This piece closes the top of a drone's fuselage between two hatches and offers a stub to each wing panel. Datum: x from the centre plane, y aft, z up, in mm.

- Fuselage walls, 1.5 thick, end at z 460 from y -45 to 333. Frames stand at y -45, 24, 250 and 333.
- Wing panels butt at x ±137: aerofoil 367 long, 49 deep, trailing edge at y 332.
- A 32 mm tube crosses at y 85, z 491.
- Each wing's 8 mm pin enters a metal seat, 18 x 14 x 12, at y 235, z 493. It brings up to 370 N up or down.
- An electrical socket, 54 x 16, at y 178, z 493, floats 0.75 each way; its screws are 33 either side.
- An M4 latch screw at x ±127, y 87 enters from above.
- Threaded aerial jacks (1/4-36): one on top at y -5, one under each stub at y 260.
- Outdoors; 60 a year.

Pockets open to both sides, above and below, and the stubs are hollow. A mould would need many slides, so at 60 a year I sinter it in PA12.

The skin is 1.5 mm over the fuselage and 2.2 mm over the stubs' outer cells. Each stub is hollowed into cells, leaving solid blocks where loads enter: 50 mm along the chord round the tube and 22 mm round the pin. The pin's 370 N spreads over the seat's 18 x 12 mm face at 1.7 MPa, which nylon carries easily. The tube's bore is 32.2 mm for a bond line.

The socket's pocket is 55.9 x 17.9 mm, so 0.95 mm is free all round and the walls never stop its 0.75 mm float.

Below the edge, laps 1.5 mm thick reach 10 mm down inside the fuselage walls for bonding. They stop 3.5 mm short of each frame's middle. The latch screw gets a hole for a metal insert, since it is undone often. Hexagonal pockets keep the aerial jacks from turning.

CAD program (build123d, mm):

```python
"""Wing saddle. The fuselage's top between the hatches, with the wing's two root stubs and a lap inside each shell."""

import functools
import math
from bisect import bisect
from itertools import accumulate
from build123d import *

class Sizes:
    """A named set of sizes."""

    def __init__(self, **sizes):
        self.__dict__.update(sizes)


GLUE = 0.1
SEAM = 0.2
SHELL = 1.5
SKIN = 0.6
FRAME = 6
PILOT = {2.2: 1.7, 2.9: 2.3}  # for tapping screws
SMA = Sizes(thread=6.35, pitch=0.706, hole=6.5, length=10, wall=3, flats=8, nut=2)  # SMA bulkhead, 1/4-36 UNS
FUSELAGE = Sizes(nose=-532, point=1500, draft=3, rows=[
    (-532, 0, 364, 364, 364, 2.0, 2.0),
    (-495, 55, 311, 415, 367, 2.0, 2.0),
    (-385, 93, 282, 471, 390, 2.2, 2.3),
    (-200, 117, 268, 511, 434, 2.3, 2.7),
    (0, 124, 266, 527, 472, 2.4, 2.9),
    (160, 122, 268, 529, 478, 2.4, 2.9),
    (330, 111, 280, 509, 459, 2.4, 2.7),
    (580, 79, 311, 467, 412, 2.3, 2.4),
    (800, 59, 336, 450, 398, 2.2, 2.2),
    (1020, 49, 352, 451, 402, 2.2, 2.2),
    (1240, 42, 368, 451, 409, 2.5, 2.5)])
NOSE_SEAM = -385
SADDLE_FRONT = -45
SADDLE_REAR = 333
HATCH_END = 628
SILL = [(NOSE_SEAM, 421), (SADDLE_FRONT, 460), (SADDLE_REAR, 460), (HATCH_END, 428)]  # the shells' upper edge: y, z
SPIGOT = 10
LUG = Sizes(side=18, high=12, under=10, insert=8, tongue=(10, 6), drop=5)  # carries a hatch or a tray; its tongue is bonded into a frame
ANTENNA_Y = (-5, 582)
BLISTER = Sizes(y=314, r=18, proud=6)  # on the crown, ahead of the avionics hatch
RING = Sizes(x=69, seats=((24, 283), (250, 294)), outer=35, inner=23, wide=10, flat=28, foot=(14, 44, 5), screws=15, rise=16)
WING_SERVO = Sizes(long=36, thick=15, high=32, shaft=8, lug=7, grams=42, torque=2.2)
WING = Sizes(name="wing", surface="aileron", end="winglet", place=Pos(160, 332, 486) * Rot(0, 0.8, 0),
             joint=-23, root=0, tip=1570, chord=(365, 212), depth=(49, 25), camber=0.03,
             tips=[(1593, 2, 1, 203, 22, 0.026, 14), (1616, 10, 9, 178, 16, 0.02, 34), (1632, 24, 24, 134, 10, 0.01, 50), (1641, 32, 41, 58, 4, 0, 58)],
             spar_line=((-18, -212, 10.5), (1560, -137, 6.4)), spars=[(-18, 1200, 22, 18), (1100, 1560, 17.9, 16)],
             hinge=(-58, 4.6), nose=8, flap=(792, 1508), eye=1150, throw=20, servo=WING_SERVO,
             ribs=(787, 1513), way=(44, 46))
LINK = Sizes(long=44, arm=19, thick=2.5, pin=2, bore=2.03, offset=14, rod=3, clevis=15, fork=6)  # servo arm, pushrod and horn: a parallelogram
HINGE = Sizes(rod=4, bore=4.05, eye=4.5, wide=4, play=0.4, cove=5, web=13, gap=3)  # reamed bores; the middle eye locates the surface, which grows into its end gaps
CORE = Sizes(edge=-16, sole=0.62, play=0.3, corner=5, lead=9)  # rigid foam under the skins
BREATHER = Sizes(x=40, y=-289, r=10, proud=2, hole=2)  # vents the channels; its dome keeps running water off the hole
SERVO_COVER = (-75, 15)
CUT_R = 2.5  # corners routed in the skins
JOINER = Sizes(y=85, z=491.3, d=30, bore=26, sleeve=32, reach=496, stop=496.5)  # carries the wing's bending across the fuselage
WING_PIN = Sizes(y=235, z=493, d=8, long=40)  # takes the wing's twist
PIN_SEAT = Sizes(size=(18, 14, 12), slot=(10, 8.05))  # holds the pin in height only
LATCH = Sizes(y=-245, z=36.2, screws=(-33, -12), wide=14, thick=2)
AERIAL = Sizes(x=-32, y=-72, z=-8, d=12, long=115)
BOOM = Sizes(nose=-500, point=808, draft=0, x=326, drop=39.5, seams=(-333, -30, 345, 668), rows=[
    (-500, 0, 9, 9, 9, 2.0, 2.0),
    (-484, 18, -3, 16, 8, 2.6, 2.2),
    (-450, 27, -13, 17, 6, 3.4, 2.4),
    (-405, 30, -17, 17, 4, 3.8, 2.6),
    (-335, 27, -20, 17, 2, 3.8, 2.8),
    (-200, 24, -20, 19, 0, 3.0, 2.8),
    (-100, 24, -20, 27, 2, 2.6, 2.8),
    (0, 24, -20, 49, 8, 2.6, 2.8),
    (160, 24, -20, 54, 10, 2.8, 2.8),
    (330, 24, -20, 35, 5, 2.6, 2.8),
    (480, 24, -20, 21, 1, 3.0, 2.8),
    (670, 27, -20, 17, 2, 3.8, 2.8),
    (740, 30, -18, 17, 4, 3.8, 2.6),
    (786, 22, -10, 17, 6, 3.2, 2.4),
    (808, 0, 8, 8, 8, 2.0, 2.0)])
BOOM_RIB = Sizes(thick=10, front=-292, rear=-76, bolts=((-278, -10.5), (-85, -4.5)), seat=12, thread=15, keel=(-196, -122, -13), outlet=(5, 24, 4))  # outlet: middle and width of the skin's opening round keel and leads, and its margin
WING_PLUG = Sizes(y=178, z=493, wide=54, high=16, plug=10, socket=18, nose=9, wall=2, pins=(-19, -14, -9, 9, 14, 19), screws=33, ear=6, flange=3, floors=(6, 7))
FLOAT_BUSH = Sizes(d=4.5, play=0.75, end_play=0.2, head=(8, 0.8))
ROOT_X = WING.place.position.X + WING.joint


def block(x0, x1, y0, y1, z0, z1):
    return Solid.make_box(x1 - x0, y1 - y0, z1 - z0, Plane((x0, y0, z0)))


def rod(start, end, d):
    run = Vector(end) - Vector(start)
    return Solid.make_cylinder(d / 2, run.length, Plane(start, z_dir=run))


def side_cut(corners, radius=0, rounded=()):
    """All that lies behind an outline (y, z) seen from the side; the corners listed in rounded get the radius."""
    face = Face(Wire.make_polygon([(-200, y, z) for y, z in corners]))
    if rounded:
        face = face.fillet_2d(radius, [v for v in face.vertices() if any(math.dist((v.Y, v.Z), corners[k]) < 0.001 for k in rounded)])
    return Solid.extrude(face, (400, 0, 0))


def jack_pocket(seat):
    """The hole for an SMA bulkhead under a seat, and the hexagon that keeps it from turning."""
    corner = Vector((SMA.flats / 2 + 0.2) / math.cos(math.pi / 6), 0, -SMA.wall)
    hexagon = Face(Wire.make_polygon([corner.rotate(Axis.Z, 60 * k) for k in range(6)]))
    return seat * (Solid.extrude(hexagon, (0, 0, -5)) + rod((0, 0, -SMA.wall - 1), (0, 0, 0), SMA.hole))


def hull_turn(hull, y):
    """The run along a hull, in a measure that keeps its ends round."""
    return math.acos(1 - 2 * (y - hull.nose) / (hull.point - hull.nose))


@functools.cache
def hull_row(hull, y):
    """Half width, bottom, top, widest line and fullness at y, on cubic splines through the rows."""
    knots = [hull_turn(hull, row[0]) for row in hull.rows]
    k = min(bisect(knots, hull_turn(hull, y)), len(knots) - 1) - 1
    step = knots[k + 1] - knots[k]
    t, row = (hull_turn(hull, y) - knots[k]) / step, []
    for v in list(zip(*hull.rows))[1:]:
        bend = [0.0] * len(v)
        for i in 20 * list(range(1, len(v) - 1)):
            a, b = knots[i] - knots[i - 1], knots[i + 1] - knots[i]
            bend[i] = (6 * ((v[i + 1] - v[i]) / b - (v[i] - v[i - 1]) / a) - a * bend[i - 1] - b * bend[i + 1]) / (2 * (a + b))
        row.append(v[k] * (1 - t) + v[k + 1] * t - step ** 2 * t * (1 - t) * ((2 - t) * bend[k] + (1 + t) * bend[k + 1]) / 6)
    return row


@functools.cache
def hull_quarter(hull, y, up, count=8):
    """Points (x, z) and normals of a section, evenly from the keel or crown to the widest line. It leans in by the draft."""
    half, bottom, top, mid, above, below = hull_row(hull, y)
    high, power = (top - mid, above) if up > 0 else (mid - bottom, below)
    fine = []
    for k in range(401):
        s, c = math.sin(k * math.pi / 800), abs(math.cos(k * math.pi / 800))
        r = (s ** power + c ** power) ** (-1 / power)
        fine.append((half * r * s, mid + up * r * c * (high - math.tan(math.radians(hull.draft)) * half * r * s)))
    run, points = [0, *accumulate(map(math.dist, fine, fine[1:]))], []
    for k in range(count + 1):
        i = min(bisect(run, run[-1] * k / count), 400) - 1
        (x0, z0), (x1, z1), step = fine[i], fine[i + 1], run[i + 1] - run[i]
        t = (run[-1] * k / count - run[i]) / step
        normal = (1, 0) if k == count else (up * (z0 - z1) / step, up * (x1 - x0) / step)
        points.append((x0 + t * (x1 - x0), z0 + t * (z1 - z0), *normal))
    return points


def hull_edge(hull, y, up, inset=0.0, thick=0.0):
    """A quarter of the section at y, inset square to the skin; with thick, one that a plate so thick fits in."""
    points, normals = [], []
    for (x, z, nx, nz), (xa, za, *_) in zip(hull_quarter(hull, y, up), hull_quarter(hull, y - 0.05, up)):
        slope = ((x - xa) * nx + (z - za) * nz) / 0.05
        step = inset * math.hypot(1, slope) + abs(slope) * thick / 2
        points.append(Vector(x - nx * step, y, z - nz * step) if points else Vector(0, y, z - step / nz))
        normals.append(Vector(up * nz, 0, -up * nx))
    pace = sum((b - a).length for a, b in zip(points, points[1:])) / (len(points) - 1)
    return Edge.make_spline(points, [normals[0] * pace, normals[-1] * pace], parameters=list(range(len(points))), scale=False)


def hull_wire(hull, y, inset=0.0, thick=0.0):
    upper, lower = (hull_edge(hull, y, up, inset, thick) for up in (1, -1))
    return Wire([upper, lower, lower.mirror(Plane.YZ), upper.mirror(Plane.YZ)])


def hull_stations(hull, y0, y1):
    """Where a loft takes its sections: evenly along the outline, so closer together round a nose."""
    fine = [y0 + (y1 - y0) * (1 - math.cos(k * math.pi / 60)) / 2 for k in range(61)]
    outline = [(y, hull_row(hull, y)[0]) for y in fine]
    run = [0, *accumulate(map(math.dist, outline, outline[1:]))]
    ends = min(outline[0][1], outline[-1][1]) < outline[30][1] * 0.6 and y1 - y0 < 200
    count = 16 if ends else max(round((hull_turn(hull, y1) - hull_turn(hull, y0)) / 0.06), 4)
    stations = [y0]
    for k in range(1, count):
        i = bisect(run, run[-1] * k / count) - 1
        stations.append(fine[i] + (fine[i + 1] - fine[i]) * (run[-1] * k / count - run[i]) / (run[i + 1] - run[i]))
    return stations + [y1]


@functools.cache
def hull_body(hull, y0, y1, inset=0.0):
    return Solid.make_loft([hull_wire(hull, y, inset) for y in hull_stations(hull, y0, y1)])


def crown(y):
    return hull_row(FUSELAGE, y)[2]


def flank(y, z, inset=0.0):
    """How far out the fuselage's skin, or a face so far inside it, lies at y and z."""
    points = []
    for up in (1, -1):
        for (x, high, nx, nz), (xa, za, *_) in zip(hull_quarter(FUSELAGE, y, up, 100), hull_quarter(FUSELAGE, y - 0.05, up, 100)):
            step = inset * math.hypot(1, ((x - xa) * nx + (high - za) * nz) / 0.05)
            points.append((high - nz * step, x - nx * step))
    points.sort()
    k = min(max(bisect(points, (z,)), 1), len(points) - 1)
    (z0, x0), (z1, x1) = points[k - 1], points[k]
    return max(x0 + (x1 - x0) * (z - z0) / (z1 - z0), 0)


def sill(y):
    k = min(max(bisect(SILL, (y,)), 1), len(SILL) - 1)
    (y0, z0), (y1, z1) = SILL[k - 1], SILL[k]
    return z0 + (z1 - z0) * (y - y0) / (y1 - y0)


def above_sill(y0, y1, lift, top=600, round_end=0):
    return side_cut([(y0, sill(y0) + lift), (y1, sill(y1) + lift), (y1, top), (y0, top)], round_end, [1] if round_end else [])


def foil_point(chord, depth, camber, u, inset=0.0):
    """A point on a NACA four-digit section whose trailing edge is two skins thick: u runs from -1 below, round the nose, to 1 above."""
    def skin(u):
        f = u * u
        half = 5 * depth * (0.2969 * abs(u) - 0.126 * f - 0.3516 * f ** 2 + 0.2843 * f ** 3 - 0.1036 * f ** 4) + SKIN * f
        rise = camber * chord * (f * (0.8 - f) / 0.16 if f < 0.4 else (1 - f) * (f + 0.2) / 0.36)
        return Vector(0, chord * (f - 1), rise + math.copysign(half, u))
    along = (skin(u + 1e-6) - skin(u - 1e-6)).normalized()
    return skin(u) + Vector(0, along.Z, -along.Y) * inset


def foil_edge(foil, u0, u1, inset=0.0, count=12):
    at = lambda k: foil_point(*foil, u0 + (u1 - u0) * k / count, inset)
    ends = [(at(k + 0.001) - at(k - 0.001)) / 0.002 for k in (0, count)]
    return Edge.make_spline([at(k) for k in range(count + 1)], ends, parameters=list(range(count + 1)), scale=False)


def closed(*edges):
    """The edges in turn, each joined to the next by a straight line."""
    return Wire([e for a, b in zip(edges, edges[1:] + edges[:1]) for e in (a, Edge.make_line(a @ 1, b @ 0))])


def foil_wire(foil, inset=0.0, fore=None, aft=0.0):
    """The section on x = 0, between y = fore (or its nose) and y = aft."""
    last = math.sqrt(1 + aft / foil[0])
    if fore is None:
        return closed(foil_edge(foil, -last, last, inset, 24))
    first = math.sqrt(1 + fore / foil[0])
    return closed(foil_edge(foil, -last, -first, inset, 6), foil_edge(foil, first, last, inset, 6))


def panel_foil(panel, x):
    t = max(x, panel.joint) / panel.tip
    return (*(a + (b - a) * t for a, b in (panel.chord, panel.depth)), panel.camber)


def panel_height(panel, x, y, side, inset=0.0):
    foil = panel_foil(panel, x)
    return foil_point(*foil, side * math.sqrt(1 + y / foil[0]), inset).Z


def panel_body(panel, x0, x1, inset=0.0, fore=None, aft=0.0):
    return Solid.make_loft([Pos(X=x) * foil_wire(panel_foil(panel, x), inset, fore, aft) for x in (x0, x1)], ruled=True)


def servo_at(panel):
    """Where the servo's axis meets its arm."""
    return Vector(panel.eye - LINK.offset, panel.hinge[0] - LINK.long, panel.hinge[1])


def servo_hatch(panel):
    """Middle and size of the opening under the servo."""
    s, at = panel.servo, servo_at(panel)
    return (at.X + sum(SERVO_COVER) / 2, at.Y + s.shaft - s.long / 2), (SERVO_COVER[1] - SERVO_COVER[0], s.long + 2 * s.lug + 5)


def skin_openings(panel, side):
    """Middle and size of each opening routed in a skin: the control surface's cove, and below, the servo and the boom."""
    cove = panel.hinge[0] - HINGE.cove
    openings = [((sum(panel.flap) / 2, cove / 2 + 5), (panel.flap[1] - panel.flap[0] + 2 * HINGE.gap, 10 - cove))]
    if side < 0:
        openings.append(servo_hatch(panel))
    if side < 0 and panel is WING:
        openings += [((BOOM.x, y), (20, 20)) for y, _ in BOOM_RIB.bolts]
        (fore, aft, _), (x, wide, margin) = BOOM_RIB.keel, BOOM_RIB.outlet
        openings.append(((BOOM.x + x, (fore + aft) / 2), (wide, aft - fore + 2 * margin)))
    return openings


def antenna_seat(y):
    return Vector(0, y, round(crown(y)) + 2)


def breather_centre():
    b = BREATHER
    return Vector(b.x, b.y, panel_height(WING, b.x, b.y, -1) + b.r - b.proud)


@functools.cache
def skin(panel, side):
    """The upper (1) or lower (-1) skin of a left panel, parted on the chord."""
    def section(x):
        foil = panel_foil(panel, x)
        return Pos(X=x) * closed(foil_edge(foil, 0, side), foil_edge(foil, side, 0, SKIN))

    with BuildPart() as sheet:
        add(Solid.make_loft([section(panel.root), section(panel.tip)], ruled=True))
        with BuildSketch():
            for middle, size in skin_openings(panel, side):
                with Locations(middle):
                    RectangleRounded(*size, CUT_R)
        extrude(amount=50, both=True, mode=Mode.SUBTRACT)
        if panel is WING and side < 0:
            add(Pos(breather_centre()) * Solid.make_sphere(BREATHER.r) - panel_body(WING, 0, 2 * BREATHER.x, SKIN / 2, aft=CORE.edge))
            with Locations(breather_centre()):
                Sphere(BREATHER.r - SKIN, mode=Mode.SUBTRACT)
                Hole(BREATHER.hole / 2, 2 * BREATHER.r)
    return sheet.part


def lap_section(y):
    z = sill(y)
    x = min(flank(y, z - down, SHELL + GLUE) for down in (0, SPIGOT))
    outline = [(0, -SPIGOT), (0, 2 * SEAM), (0.9, 2 * SEAM), (0.9, 4), (-SHELL, 4), (-SHELL, -SPIGOT)]
    return Wire.make_polygon([(x + out, y, z + up) for out, up in outline])

def pockets(size, wide, high, x0, x1):
    pocket = block(x0, x1, size.y - wide / 2, size.y + wide / 2, size.z - high / 2, size.z + high / 2)
    return [pocket, pocket.mirror(Plane.YZ)]

stations, clear = (SADDLE_FRONT, *(y for y, _ in RING.seats), SADDLE_REAR), FRAME / 2 + 0.5
laps = [Solid.make_loft([lap_section(a + clear + (b - a - 2 * clear) * k / 4) for k in range(5)]) for a, b in zip(stations, stations[1:])]
face, sides = WING.joint - SEAM, lambda body: [WING.place * body, (WING.place * body).mirror(Plane.YZ)]
across = lambda size, d, x0, x1: [rod((s * x0, size.y, size.z), (s * x1, size.y, size.z), d) for s in (1, -1)]
latch, aerial = Vector(LATCH.screws[0], LATCH.y, LATCH.z), Vector(AERIAL.x, AERIAL.y, AERIAL.z)
seat, plug, (wide, high, deep) = antenna_seat(ANTENNA_Y[0]), WING_PLUG, PIN_SEAT.size
span, room, floor = 2 * (plug.screws + plug.ear), 2 * (FLOAT_BUSH.play + SEAM), ROOT_X - plug.floors[1]
with BuildPart() as saddle:
    add(hull_body(FUSELAGE, SADDLE_FRONT - 5, SADDLE_REAR + 5) & above_sill(SADDLE_FRONT, SADDLE_REAR, SEAM))
    add(sides(panel_body(WING, -118, face)))
    with Locations((0, BLISTER.y, crown(BLISTER.y) + BLISTER.proud - BLISTER.r)):
        Sphere(BLISTER.r, rotation=(90, 0, 0))
    add(hull_body(FUSELAGE, SADDLE_FRONT - 5, SADDLE_REAR + 5, SHELL), mode=Mode.SUBTRACT)
    for x1, inset, fore, aft in ((-46, SHELL, -352, -20), (face - 4, 2.2, -350, -272), (face - 4, 2.2, -222, -108), (face - 2, 2.2, -86, -36)):
        add(sides(panel_body(WING, -112 if inset == SHELL else -50, x1, inset, fore, aft)), mode=Mode.SUBTRACT)
    add(across(JOINER, JOINER.sleeve + 4, ROOT_X - 45, ROOT_X - 5))
    add(pockets(WING_PIN, wide + 6, high + 5, ROOT_X - 26, ROOT_X - 5))
    add(pockets(plug, span + 6, plug.high + 6, ROOT_X - plug.socket, ROOT_X - 3))  # the wing socket's back stop
    add([*laps, *(lap.mirror(Plane.YZ) for lap in laps)])
    add(sides(block(latch.X - 8, face, latch.Y - 8, latch.Y + 8, latch.Z - 6, latch.Z)))
    add(sides(rod(aerial, aerial + (0, 0, SMA.wall + 2), AERIAL.d + 2)))
    add(rod(seat - (0, 0, SMA.wall + 2), seat, 30))
    add(across(JOINER, JOINER.sleeve + 2 * GLUE, 0, ROOT_X + 5), mode=Mode.SUBTRACT)
    add(across(WING_PIN, WING_PIN.d + 3, ROOT_X - 30, ROOT_X + 5), mode=Mode.SUBTRACT)
    add(pockets(WING_PIN, wide + 2 * GLUE, high + 2 * GLUE, ROOT_X - 0.5 - deep, ROOT_X + 5), mode=Mode.SUBTRACT)
    add(sides(Pos(face, latch.Y, latch.Z) * Rot(0, 15, 0) * block(-4, 2, -9, 9, -0.8, 2)), mode=Mode.SUBTRACT)  # the latch rides up here
    add(pockets(plug, plug.wide + room, plug.high + room, ROOT_X - 40, ROOT_X + 5), mode=Mode.SUBTRACT)
    add(pockets(plug, span + room, plug.high + room, floor, ROOT_X + 5), mode=Mode.SUBTRACT)
    add([rod((s * (ROOT_X - 40), y, plug.z), (s * ROOT_X, y, plug.z), PILOT[2.9]) for s in (1, -1) for y in (plug.y - plug.screws, plug.y + plug.screws)], mode=Mode.SUBTRACT)
    add(sides(rod(latch - (0, 0, LUG.insert + 2), latch, 5)), mode=Mode.SUBTRACT)
    add([*sides(jack_pocket(Pos(aerial) * Rot(180, 0, 0))), jack_pocket(Pos(seat))], mode=Mode.SUBTRACT)

result = saddle.part
```
